A drum's tuning rod, threaded No. 12-24 (5.5 mm, 24 per inch), screws into this part and pulls it with 300 N against a flat seat in a zinc housing. From that seat a 7.6 mm round hole runs 10 mm toward the rod. On the other side is a channel 9.4 mm wide and 21 mm long, open along one side for assembly. The part must not turn with the rod, and should let the rod find its own line. The rod's tip passes right through. A coil spring, 7.3 mm inside, pushes from the channel's end. Where no rod is fitted, the part may be pressed back up to 10 mm until the spring closes, and must not drop out of the hole. 80,000 are needed a year.

Steel keeps its thread through years of tuning, and at 80,000 a year cold forming is the cheap way to get a square and a barrel in one piece. It is then tapped and nickel plated.

The shoulder is 8.5 mm square and 2.5 mm thick. Over its rounded corners it measures 11.2 mm, too much to turn in a 9.4 mm channel. Round the 7.6 mm hole it keeps 26 mm² of bearing: 300 / 26 = 12 MPa.

The 7.2 mm barrel has 0.4 mm of play in the hole, so it can follow a rod that is slightly off line. It is 12 mm long. Pressed back 10 mm, it still has 2 mm in the hole. The wall outside the thread is only 0.85 mm, which carries 300 / 17 = 18 MPa.

Behind the shoulder a 2.5 mm spigot centres the spring. The thread runs through all 17 mm.

The part in OpenSCAD (millimetres):

```openscad
// Swivel nut.

$fn = 96;

ROD_D = 5.5;
NUT_SEAT = 10;
NUT_D = 7.2;
NUT_PROUD = 2;
NUT_SQUARE = 8.5;
NUT_FLANGE = 2.5;
NUT_SPIGOT = 2.5;

CORNER_R = 1;
CHAMFER = 0.3;
eps = 0.01;

// the square shoulder
module shoulder() {
    translate([0, 0, -NUT_FLANGE])
        linear_extrude(NUT_FLANGE)
            offset(r = CORNER_R)
                square(NUT_SQUARE - 2 * CORNER_R, center = true);
}

// behind the shoulder, the barrel centres the spring
module barrel() {
    r = NUT_D / 2;
    bottom = -NUT_FLANGE - NUT_SPIGOT;
    top = NUT_SEAT + NUT_PROUD;

    rotate_extrude()
        polygon([
            [0, bottom],
            [r - CHAMFER, bottom],
            [r, bottom + CHAMFER],
            [r, top - CHAMFER],
            [r - CHAMFER, top],
            [0, top]
        ]);
}

difference() {
    union() {
        shoulder();
        barrel();
    }
    translate([0, 0, -NUT_FLANGE - NUT_SPIGOT - eps])
        cylinder(d = ROD_D, h = NUT_SPIGOT + NUT_FLANGE + NUT_SEAT + NUT_PROUD + 2 * eps);
}
```
